- Cutting blade for compact hedge shears. Two work face to face on one pivot, one of them turned over: 100,000 a year.
- Datum: pivot axis at x = y = 0, sliding face z = 0, tip toward +y.
- Pivot: a 7.86 mm bolt shoulder.
- Handle: a cast head on the side away from the sliding face covers the blade up to y = 28. Three M4 screws come through it at radius 20.8, at 90, 240 and 300 degrees from +x, and stop 0.6 mm short of the sliding face. The tang may be 44 mm wide and must end above y = -25.
- Motion: 30 degrees open to 0.6 degrees past shut; at least 130 mm of cut in a stroke.
- Load: 48 N·m from the handle. Cuts leaves and green shoots to 6 mm.
- The edges must touch where they cross, out to the tips.
- Wet, acidic sap. The shop can't bend hardened steel.

Sap and rain call for stainless steel, and the edge needs hardness, so the blade is 420, hardened to about 54 HRC.

It is blanked from strip and ground to 3.5 mm. That lets the screws reach 2.9 mm into threads in the blade itself, with no nuts on the sliding face. Threads are cut before hardening.

The edge runs from 25 to about 196 mm, where the tip is rounded. It slopes, so that at 30 degrees open the two edges cross 44 mm from the pivot and a stroke cuts about 152 mm. A 240 N load at the tip gives about 150 MPa at the root, low for this steel.

A 16.5 degree bevel thins the blade over 10 mm, and a 50 degree facet leaves a sturdy edge. Both are on the outside, so the sliding face stays flat and one blade serves both sides.

Before hardening, the blank is bowed 0.6 mm toward its mate. The part is drawn straight, as the mate presses it when shut.

The pivot hole is 8 mm, for 0.14 mm of play.

The model, in CadQuery:

```python
"""Blade. As it lies in the shut shears, where its mate presses the bow out of it."""

import math
import cadquery as cq

BLADE_T = 3.5
HEEL, TIP, HALF_W = (12.5, 25), (1, 198), 16  # ends of the cutting edge; the back stands HALF_W beside the pivot
TANG = [(-HALF_W, 15, 20), (-20.5, -23.5, 7), (20.5, -23.5, 7), (HALF_W, 15, 4)]  # x, y, corner radius
BLADE = [(*HEEL, 2), (*TIP, 1.9), (-3, TIP[1], 1.9), (-HALF_W, 162, 200), *TANG]
EDGE = cq.Vector(*TIP) - cq.Vector(*HEEL)
BEVEL_START = cq.Vector(*HEEL) + EDGE.normalized() * 0.5
BEVELS = (0.45, 16.5), (0, 50)  # height over the edge and angle: the wide bevel, then the edge itself
PIVOT_D = 8
SCREW_R, SCREW_ANGLES = 20.8, (90, 240, 300)
SCREWS = [
    (SCREW_R * math.cos(math.radians(angle)), SCREW_R * math.sin(math.radians(angle)))
    for angle in SCREW_ANGLES
]
SCREW_D = 4


def tan(degrees):
    return math.tan(math.radians(degrees))


def rounded(corners, thickness):
    """A plate with an outline through corners (x, y, radius)."""
    plate = cq.Workplane("XY").polyline([c[:2] for c in corners]).close().extrude(thickness)
    for x, y, radius in corners:
        corner = cq.selectors.NearestToPointSelector((x, y, thickness / 2))
        plate = plate.edges("|Z").edges(corner).fillet(radius)
    return plate


blade = (
    rounded(BLADE, BLADE_T)
    .pushPoints([(0, 0)])
    .circle(PIVOT_D / 2)
    .cutBlind(BLADE_T)
    .pushPoints(SCREWS)
    .circle(SCREW_D / 2)  # tapped M4
    .cutBlind(BLADE_T)
)

across_edge = cq.Plane(origin=BEVEL_START, xDir=cq.Vector(-EDGE.y, EDGE.x, 0), normal=EDGE)
for z, angle in BEVELS:
    bevel = (
        cq.Workplane(across_edge)
        .polyline([(-1, z - tan(angle)), (15, z + 15 * tan(angle)), (-1, 20)])
        .close()
        .extrude(EDGE.Length + 5)
    )
    blade = blade.cut(bevel)

result = blade
```
